After each sample a pipetting robot pushes its used tip off, and this part does the pushing. It slides on a fixed vertical steel shaft 8.0 mm in diameter. Heights are from the flat face above, against which a spring holds the part at rest. The shaft keeps its 8.0 mm down to -40.5 mm and narrows below that. The tip's rim, 8.8 mm outside and 7.4 mm inside, is at -45 mm. At rest the part must stay above it, because neighbouring tips stand at the same height on a 9 mm pitch. A 5 mm push rod with an M4 end comes down 13 mm to one side of the axis and moves the part 6 mm. Allow 40 N. The part is wiped with ethanol and lit by UV, and 200 are needed a year.

The rod pushes 13 mm off the axis, so the part wants to tilt and jam. A long sleeve prevents that: with 34.5 mm still on the shaft at full stroke, 40 N x 13 mm gives side forces of only about 15 N. The 8.25 mm bore slides freely on the 8 mm shaft.

The sleeve ends at -44 mm, 1 mm above the rims at rest, so 5 mm of the stroke moves the tip, enough to free a slow taper. Its end bears on the rim between 8.25 and 8.8 mm. That ring is narrow, but 40 N on 7.4 mm² is 5.4 MPa, which polypropylene stands.

The nose is 10 mm across and widens to 12 mm above. A 35 mm flange, 7 mm thick, carries the M4 hole through its full thickness, with 2.5 mm of metal outside it. Left as a full disc, the flange is turned with the sleeve, and only the hole needs a second operation. The part is 6061 aluminium, light for the return spring, and anodised against wear and ethanol.

The model, in build123d:

```python
"""Ejector. The flat face above, from which the brief counts heights, is at z = 66; z points up along the shaft's axis."""

from build123d import *

CYLINDER_Z = (66, 136)
EJECT_Y = -13
CONE_END = 12
UP = (0, 0, 1)
DOWN = (0, 0, -1)
CUT = Mode.SUBTRACT
STANDING = (Align.CENTER, Align.CENTER, Align.MIN)


def at(point, z=UP, x=None):
    return Location(Plane(point, x_dir=x, z_dir=z))


def pin(d, start, along, length, mode=Mode.ADD):
    with Locations(at(start, along)):
        Cylinder(d / 2, length, align=STANDING, mode=mode)


def bore(d, start, along, length):
    pin(d, start, along, length, CUT)


def turned(*profile):
    """Revolves the points (diameter, z) about z."""
    with BuildSketch(Plane.XZ, mode=Mode.PRIVATE) as half:
        Polygon(*[(d / 2, z) for d, z in profile], align=None)
    revolve(half.sketch, Axis.Z)


top = CYLINDER_Z[0]
with BuildPart() as ejector:
    turned((8.25, CONE_END + 10), (10, CONE_END + 10), (12, CONE_END + 16), (12, top - 7), (35, top - 7), (35, top), (8.25, top))
    bore(4, (0, EJECT_Y, top), DOWN, 7)

result = ejector.part
```
